In a spring-opened arm hinge, the fixed leg of the torsion spring needs something to lean on. The only place for it is a 4.96 mm steel pin, between two latch hooks that stand 19.8 mm apart and must swing freely on the same pin. The leg is 2 mm wire and crosses the pin 8.7 mm to one side of the middle. Its outer side passes 4 mm from the pin's centre, 19 mm along from where the leg leaves the coil. The spring's torque is at most 1.04 N m, and the leg slides a little as the arm moves. Sixty are made a year, for dry use.

The leg presses with 1.04 N m / 19 mm = 55 N, and it rubs. A plain roller turned from acetal carries that without grease, and keeps the steel wire off the steel pin.

Its 8 mm diameter puts the surface 4 mm from the pin's centre, where the leg runs. The 5.1 mm bore turns loosely on the pin and leaves a wall of 1.45 mm.

At 19.6 mm long it has 0.2 mm of end play between the hooks, so it can't bind them. It still reaches past the middle of the wire, which lies near one end. Chamfers of 0.4 mm at both ends of the bore help the pin in.

CAD program (CadQuery, mm):

```python
"""Pawl spacer. Lies between the hooks, and carries the hinge spring's fixed leg"""

import cadquery as cq

LEAD_IN = 0.4  # chamfer on both ends of the bore and on the top end's outer edge
ROLLER_L = 19.6
LOOSE_BORE = 5.1
SPACER_D = 8
diameter = SPACER_D
bore = LOOSE_BORE

result = (
    cq.Workplane("XY")
    .circle(diameter / 2)
    .extrude(ROLLER_L)
    .faces(">Z")
    .edges()
    .chamfer(LEAD_IN)
    .faces(">Z")
    .workplane()
    .hole(bore)
    .faces("<Z or >Z")
    .edges(cq.selectors.RadiusNthSelector(0))
    .chamfer(LEAD_IN)
)
```
